- Joins one finger to a prosthetic palm so that the finger can be taken off with a single screw.
- Datum: middle of the knuckle pin; x along the pin, y toward the fingertip, z to the back of the hand.
- Finger: a tongue 8.6 mm wide with an eye of radius 4.4, swinging 90° down from straight on a 3 × 14 mm steel pin. The pin must sit tight here; the tongue's bore is 3.2. Above its eye the tongue has a stop face at y −2.35, and the finger's round seat, of radius 7.75, turns over this part.
- Palm: a socket 12.7 wide, from z −4.4 to 5.5, with rounded corners and its end at y −15. A 2.2 mm tapping screw comes up at (3.2, −12.4).
- A 0.9 mm closing cord leaves rearward at z 0.4.
- A 0.9 mm elastic loop is anchored here at z 3.2 and must be replaceable.
- Loads: 25 N backwards and 29 N sideways at a fingertip 86 mm away.
- Sweat and washing; 400 a year, scaled to the wearer.

The backward load is 2.15 N m, which a pin that lets the finger turn cannot hold. A shoulder in the slot, 2.4 mm behind the pin's axis, stops the tongue when the finger is straight.

The ball has a radius of 7.4 mm. Its slot is 8.9 mm wide, 0.15 mm of room a side, so the lugs keep the tongue from sliding along the pin. The 29 N sideways twist the finger with 2.49 N m. The pin takes this, as its play in the tongue runs out at 1.4° and the room between the lugs only at 1.7°: some 215 N on each lug, or 28 MPa under the pin, against about 48 MPa for PA12. The pin is pressed into holes reamed to 2.98 mm.

A flat stem, 12.4 × 9.6 mm, cannot turn in its socket. The screw's 1.7 mm pilot hole stands to one side of the cord's 1.8 mm way. The cord leaves the slot over a lip of R4, so no edge cuts it.

The elastic drops over a 2 mm post in a pocket open at the top. Once the stem is in, the socket's roof keeps the loop there; with the stem out, it lifts off.

Crossing ways and a pocket round a post, in changing sizes, suit sintered PA12.

The model, in build123d:

```python
"""Knuckle ball of a finger. The thumb's ball and the saddle in a finger's tongue belong to other parts; their branches do not run here."""

import math
from build123d import *

PIN_TIGHT = 2.98
PIN_LEAD_IN = 0.2
GAP = 0.35
KNUCKLE_TONGUE_W = 8.6
TONGUE_PLAY = 0.15  # on each side of the tongue
EYE_R = 4.4
SHOULDER_Y = -2.4
CORD_WAY_D = 1.8
ELASTIC_WAY_D = 2.1
LIP = (7.4, -0.5)
LIP_R = 4
SADDLE_R = 3.2
SADDLE_GAP = 1.5
GROOVE_W = 2.2
BALL_R = 7.4
STEM_W, STEM_LOW, STEM_TOP, STEM_ROOT, STEM_END, STEM_R = 12.4, -4.4, 5.2, -2.6, -15, 3
STEM_SCREW_X = 3.2
STEM_SCREW_Y = -12.4
STEM_PILOT_D = 1.7
BOLLARD_Y, BOLLARD_D, BOLLARD_ROOM = -10.2, 2, 4.4  # the elastic's loop is dropped over it, and the socket's roof keeps it there
COVER_ROOM = (6.2, -5.4)  # radius and end of the neck behind the thumb's ball, over which its cover turns
TUNNEL_BEND = 12
FAR = 60  # reach of a cut that runs right through


def polar(r, angle):
    return r * math.cos(math.radians(angle)), r * math.sin(math.radians(angle))


def side_view(points, r=0, at=Pos()):
    """A sketch across a pin: a polygon and the eye of radius r."""
    with BuildSketch(Plane(at * Plane.YZ.location)) as view:
        with BuildLine():
            Polyline(points, close=True)
        make_face()
        if r:
            Circle(r)
    return view.sketch


def ring_sector(inner, outer, start, end, plane):
    """Part of a ring, between two angles."""
    with BuildSketch(plane) as sector:
        Circle(outer)
        Circle(inner, mode=Mode.SUBTRACT)
        Polygon((0, 0), *[polar(FAR, start + (end - start) * k / 4) for k in range(5)], align=None, mode=Mode.INTERSECT)
    return sector.sketch


def bore(a, b, d):
    a, b = Vector(a), Vector(b)
    return Solid.make_cylinder(d / 2, (b - a).length, Plane(a, z_dir=b - a))


def tunnel(path, d):
    with BuildPart() as way:
        with BuildSketch(Plane(path @ 0, z_dir=path % 0)):
            Circle(d / 2)
        sweep(path=path)
    return way.part


def pin_hole(d, width, at=Pos(), lead=PIN_LEAD_IN):
    """A cross hole with a lead-in at both faces of a part that wide."""
    with BuildPart() as hole:
        with BuildSketch():
            mouth, w = d / 2 + lead, width / 2
            Polygon((-w - 1, 0), (w + 1, 0), (w + 1, mouth), (w, mouth), (w - lead, d / 2), (lead - w, d / 2), (-w, mouth), (-w - 1, mouth), align=None)
        revolve(axis=Axis.X)
    return hole.part.moved(at)


def cord_slot(lip, way, at=Pos(), saddle=0, height=CORD_WAY_D):
    """The slot in which the cord leaves a joint over its lip, forward or back; in a tongue it runs on round the elastic's saddle."""
    y, z = way * lip[0], lip[1]
    with BuildPart() as slot:
        with BuildSketch(Plane.YZ):
            with Locations((y / 2, z + (height - LIP_R) / 2)):
                Rectangle(lip[0], height + LIP_R)
            with Locations((y, z - LIP_R)):
                Circle(LIP_R, mode=Mode.SUBTRACT)
            if saddle:
                Circle(EYE_R + GAP)
                add(Circle(saddle + SADDLE_GAP, mode=Mode.PRIVATE).split(Plane.ZX))
                add(Circle(saddle, mode=Mode.PRIVATE).split(Plane.ZX), mode=Mode.SUBTRACT)
        extrude(amount=GROOVE_W / 2, both=True)
    return slot.part.moved(at)


def over(lip, way, at=Pos(), d=CORD_WAY_D):
    """The middle of a way or cord of that size on a lip's crest."""
    return (at * Pos(0, way * lip[0], lip[1] + d / 2)).position


def fork_slot(at=Pos(), shoulder=SHOULDER_Y, heel=224):
    return side_view([(0, 0), polar(FAR / 3, heel), (FAR / 3, -FAR / 3), (FAR / 3, FAR / 3), (shoulder, FAR / 3), (shoulder, 0)], EYE_R + GAP, at)


def stem_way(name, past=0):
    """The cord's way from the lip in a ball to the end of its stem, and so far past that. The thumb's bends toward the wrist."""
    run = -STEM_END - LIP[0]
    if name != "thumb":
        return Edge.make_line(over(LIP, -1), over(LIP, -1) - (0, run + past, 0))
    across, back = polar(TUNNEL_BEND, math.degrees(math.asin(run / TUNNEL_BEND) + past / TUNNEL_BEND))
    return Edge.make_tangent_arc(over(LIP, -1), (0, -1, 0), over(LIP, -1) + (across - TUNNEL_BEND, -back, 0))


name = "index"
shoulder = SHOULDER_Y

with BuildPart() as ball:
    with BuildSketch(Plane.XZ.offset(-STEM_ROOT)):
        with Locations((0, (STEM_LOW + STEM_TOP) / 2)):
            RectangleRounded(STEM_W, STEM_TOP - STEM_LOW, STEM_R)
    extrude(amount=STEM_ROOT - STEM_END)
    chamfer(ball.faces().sort_by(Axis.Y)[0].edges(), 0.5)
    if name == "thumb":
        neck_r, neck_y = COVER_ROOM
        extrude(ring_sector(neck_r, 2 * neck_r, 90, 180, Plane.XZ), amount=-neck_y, mode=Mode.SUBTRACT)
    Sphere(BALL_R, rotation=(0, 90, 0))
    extrude(fork_slot(shoulder=shoulder), amount=KNUCKLE_TONGUE_W / 2 + TONGUE_PLAY, both=True, mode=Mode.SUBTRACT)
    add([pin_hole(PIN_TIGHT, 2 * BALL_R - 0.4), cord_slot(LIP, -1), tunnel(stem_way(name, 1.5), CORD_WAY_D)], mode=Mode.SUBTRACT)
    add(bore((0, BOLLARD_Y + BOLLARD_D / 2 + 0.2, SADDLE_R), (0, 0, SADDLE_R), ELASTIC_WAY_D), mode=Mode.SUBTRACT)
    with BuildSketch(Plane.XY.offset(SADDLE_R - 1)):
        with Locations((0, BOLLARD_Y)):
            Circle(BOLLARD_ROOM / 2)
            Circle(BOLLARD_D / 2, mode=Mode.SUBTRACT)
    extrude(amount=STEM_TOP, mode=Mode.SUBTRACT)
    with Locations((STEM_SCREW_X, STEM_SCREW_Y, 0)):
        Cylinder(STEM_PILOT_D / 2, FAR, mode=Mode.SUBTRACT)

result = ball.part
```
